- Stiffens a robot's thigh frame by tying its upright mast to its level tube.
- Datum: the hip's centre, with x outward and z up.
- Mast: 4 mm square brass, centred on x = 0, up to z = 39, with an M2 thread 5 mm deep in its top. A rod pushes it outward at z = 42 with 25 N, or about 260 N if the leg jams.
- Tube: 5 mm square stainless, centred on z = 0, from x = 3 to the knee at x = 94, where the foot pushes up with 11 N.
- The designer chooses where the brace meets each of them.
- Joints are silver-soldered; the mast comes out soft and should stay under 20 MPa in walking.
- Six a year.

The mast sets the upper end. Meeting it at z = 35 leaves a 7 mm stub under the rod: 25 N x 7 mm over 10.3 mm³ is 17 MPa, inside the limit. The end still lies wholly on the mast's face.

The lower end lands on the tube at x = 55, beyond its middle, so only 39 mm of tube is left as a free arm. That makes the brace 62 mm long at 31.5 degrees.

It works in compression, at about 25 x 42 / 35 / cos 31.5 = 35 N. A 2.5 mm brass rod of that length buckles near 540 N, so even a jam, at about 366 N, stays below that, though its 75 MPa is near what softened brass bears. The mast's stub fares worse: 260 N x 7 mm over 10.3 mm³ is 177 MPa, over twice what soft brass bears, so a jam would bend a brass mast. A higher brace doesn't cure that: with its end flush with the mast's top, the stub is still 4.5 mm long and sees 114 MPa. So the mast's designer is asked for 4 mm square stainless 304 instead of brass, which bears about 205 MPa even when soft. The mast keeps its width, height and thread, so the brace fits it unchanged, and it takes the same flux as the stainless tube.

Each end is sawn to a mitre that lies flat on its neighbour. The solder then fills a full oval of contact, and the rod needs no bending or drilling.

CAD program (CadQuery, mm):

```python
"""Mast brace, mitred to the mast and the tube.

The origin is the middle of its end on the mast, 2 mm out from the hip's centre and 35 over it; x runs down along the brace to the tube.
"""

import math
import cadquery as cq

TUBE = 5
MAST_BAR, BRACE_D = 4, 2.5  # the mast is asked for in stainless 304, for a jam
BRACE_MEET = 55
BRACE_TOP = 35
BRACE_RUN, BRACE_FALL = BRACE_MEET - MAST_BAR / 2, BRACE_TOP - TUBE / 2
BRACE_LENGTH = math.hypot(BRACE_RUN, BRACE_FALL)

MAST_MITRE = BRACE_D * BRACE_FALL / BRACE_RUN
TUBE_MITRE = BRACE_D * BRACE_RUN / BRACE_FALL

# side view of the brace between its two mitres, taller than the bar
mitres = (
    cq.Workplane("XZ")
    .polyline([
        (MAST_MITRE, -BRACE_D),
        (BRACE_LENGTH - TUBE_MITRE, -BRACE_D),
        (BRACE_LENGTH + TUBE_MITRE, BRACE_D),
        (-MAST_MITRE, BRACE_D),
    ])
    .close()
    .extrude(BRACE_D, both=True)
)

brace = (
    cq.Workplane("YZ")
    .workplane(offset=-BRACE_D)
    .circle(BRACE_D / 2)
    .extrude(BRACE_LENGTH + 3 * BRACE_D)
    .intersect(mitres)
)

result = brace
```
